This part closes the lower end of an electric leg and joins it to an M12 rod end, under 3.9 kN of push or pull; 360 a year. Datum is the lower face of the motor housing, on the leg's axis. The housing is 95 mm across with a 78 mm bore. Four M5 tie rods pass on an 86 mm circle at 45°. The rod end's stud reaches 2 mm above the datum. An encoder, held by two M3 screws on a 32 mm circle at 90° and 270°, sits 3 mm above it. A tube of 102 mm outside and 98 mm bore starts 14 mm below, held by M4 screws at 68°, 180° and 292°, 6 mm below. A 9 mm cable enters 28 mm off axis at 0°, in a 12 mm bush, and its leads go up at about 43 mm radius.

Thrust, centring and cable entry all meet here, so I make one solid disc, turned from 6061-T6, drilled on the mill and anodised black.

It is 19 mm thick, which gives the M12 stud 18 mm of thread. At 3.9 kN the thread sees roughly 11 MPa in shear. The stud ends 1 mm short of the encoder. A 3 mm spigot of 77.95 mm centres the cap in the housing. Below it, a 97 mm body fits inside the tube's raw bore, and a 103 mm lip, 2 mm thick, stops the tube.

The cable comes up through a 12 mm hole. Its leads must then swing outward, so a 24 mm well, 12 mm deep and centred at 33 mm radius, opens toward the housing. The well stays 15 mm clear of the stud's thread. The tie rods pass through 5.5 mm holes.

The model, in CadQuery:

```python
"""End cap. z = 0 is its lower face, 16 mm below the datum; z points up, toward the motor housing."""

import cadquery as cq

BOLT = 12
BOLT_PITCH = 1.75
CAP_AT = 62
HOUSING_AT = 78
SHROUD_D = 102
SHROUD_WALL = 2
LIP_D = 103
LIP_T = 2
PLUG_D = SHROUD_D - 2 * SHROUD_WALL - 1  # the cap's body, inside the tube's raw bore
SHROUD_SCREWS_AT = (72, 566)
CAP_SCREW_TURNS = (68, 180, 292)
TIE_R = 43
BRAKE_BORE = 78
CABLE_R = 28
CABLE_BUSH_D = 12
WELL_R = 33
WELL_D = 24
WELL_DEEP = 12
ENCODER_PITCH = 32
CAP_L = 19
ENCODER_TAP = 11
EDGE = 0.5

lip = cq.Workplane("XY").circle(LIP_D / 2).extrude(LIP_T).faces("|Z").edges().chamfer(EDGE)
plug = cq.Workplane("XY").circle(PLUG_D / 2).extrude(HOUSING_AT - CAP_AT).faces(">Z").edges().chamfer(EDGE)
spigot = cq.Workplane("XY").circle((BRAKE_BORE - 0.05) / 2).extrude(CAP_L).faces(">Z").edges().chamfer(EDGE)

cap = (
    lip.union(plug)
    .union(spigot)
    .faces(">Z")
    .workplane()
    .hole(BOLT)
    .edges(cq.selectors.RadiusNthSelector(0))
    .chamfer(0.8 * BOLT_PITCH)
)

cap = (
    cap.faces(">Z")
    .workplane(origin=(0, 0, CAP_L))
    .polarArray(TIE_R, 45, 360, 4)
    .hole(5.5)
    .pushPoints([(WELL_R, 0)])  # the leads swing in here to the cable
    .hole(WELL_D, WELL_DEEP)
    .pushPoints([(CABLE_R, 0)])
    .hole(CABLE_BUSH_D)
    .pushPoints([(0, ENCODER_PITCH / 2), (0, -ENCODER_PITCH / 2)])
    .hole(3, ENCODER_TAP)
)

side_hole = (
    cq.Workplane("YZ", origin=(PLUG_D / 2 - 8, 0, SHROUD_SCREWS_AT[0] - CAP_AT))
    .circle(2)
    .extrude(8 + 1)
)
for turn in CAP_SCREW_TURNS:
    cap = cap.cut(side_hole.rotate((0, 0, 0), (0, 0, 1), turn))

result = cap
```
